A plastic electric box on a log splitter's motor has a screwed lid. The joint between them must keep out splashing water to IP54.

- Both rims: 154 × 124 mm outside, corners R7, walls 2.5 mm thick.
- Six 3.5 mm screws at x −71.5, 0 and +71.5, y ±56.5, from the box's centre. Round each screw the rim widens inward to a radius of 5.3 mm.
- The rims are moulded and not machined, so they aren't perfectly flat.
- Hydraulic oil may drip or be wiped onto the joint.
- The lid comes off for service and goes back on the same seal.
- 2,000 a year.

Oil rules out many soft rubbers, so the gasket is NBR, and it must be closed-cell sponge sheet, not solid. At 1.5 mm thick it is pressed to about 1.25 mm, and that quarter of a millimetre takes up the unevenness of the moulded rims. Solid sheet of 60 Shore A would need about 1 MPa for this, or 2.5 N per mm of the 2.5 mm wall. On the short sides the screws are 113 mm apart, and the lid's edge (PC-ABS, E 2,300 MPa, I about 1,700 mm⁴ with a strip of its roof) would bow by 2.5 × 113⁴ / (384 × 2,300 × 1,700) = 0.27 mm under the full load with its ends held rigidly, and five times as far with ends free to turn. The load eases as the edge lifts, so rigid ends would still leave about 0.1 mm of the squeeze halfway along, but free ends would leave none. The lid's corners lie between the two, the rims are uneven as well, and water could get in. Medium sponge needs about 0.05 MPa, and the bow falls to between 0.01 and 0.07 mm. Nothing in the joint stops the screws, and the sponge is too soft for a torque setting to find 1.25 mm. So each screw is driven until its head just touches the lid, and then all get a fifth of a turn more by hand (0.25 mm at a pitch of 1.3 mm), at the factory and in service alike. That way the sponge isn't crushed and can be used again.

The outside follows the box, 154 × 124 mm with R7 corners. The opening is 1 mm smaller all round than the box's own, so the band is 3.5 mm wide on a 2.5 mm wall. Where the gasket slips outward, the rim is still covered. On the opposite side the rim's outer edge is bared by as much: a slip of 0.5 mm leaves 2 mm of the wall sealed there.

Round the screws the band widens in the same way, to a radius of 6.3 mm. The six holes are 3.5 mm, so the screws themselves hold the gasket in place while the lid goes on. With one thickness and no steps, a steel-rule die cuts outline, opening and holes in a single stroke, which is a cheap tool for 2,000 a year.

The part in FreeCAD (millimetres):

```python
"""Box gasket."""

import FreeCAD as App
import Part
from FreeCAD import Vector

BOX_L = 154
BOX_W = 124
BOX_T = 2.5
BOX_R = 7
GASKET_T = 1.5
GASKET_HOLE = 3.5
LID_SCREWS = [(x, y * (BOX_W / 2 - 5.5)) for x in (5.5 - BOX_L / 2, 0, BOX_L / 2 - 5.5) for y in (-1, 1)]


def plate(length, width, x=0, y=0):
    """A plate as thick as the gasket, centred on x, y."""
    return Part.makeBox(length, width, GASKET_T, Vector(x - length / 2, y - width / 2, 0))


def upright_edges(shape):
    """The edges that run along Z."""
    return [e for e in shape.Edges if e.BoundBox.ZLength > GASKET_T / 2]


def round_screws(r):
    """Patches that lie r round each lid screw and run out over the edge."""
    patches = []
    for x, y in LID_SCREWS:
        patch = plate(
            2 * r + (12 if x else 0),
            2 * r + 12,
            x + 6 * (x > 0) - 6 * (x < 0),
            y + (6 if y > 0 else -6),
        )
        patches.append(patch.makeFillet(r - 0.5, upright_edges(patch)))
    return patches


def box_room(inset=0):
    """The opening at the rim, scalloped round the lid screws."""
    length = BOX_L - 2 * BOX_T - 2 * inset
    width = BOX_W - 2 * BOX_T - 2 * inset
    room = plate(length, width).cut(round_screws(5.3 + inset))
    corners = [
        e
        for e in upright_edges(room)
        if abs(e.CenterOfMass.x) > length / 2 - 0.01 or abs(e.CenterOfMass.y) > width / 2 - 0.01
    ]
    return room.makeFillet(2, corners)


gasket = plate(BOX_L, BOX_W)
gasket = gasket.makeFillet(BOX_R, upright_edges(gasket))
gasket = gasket.cut(box_room(1))
holes = [Part.makeCylinder(GASKET_HOLE / 2, GASKET_T, Vector(x, y, 0)) for x, y in LID_SCREWS]

result = gasket.cut(holes)
Part.show(result)
```
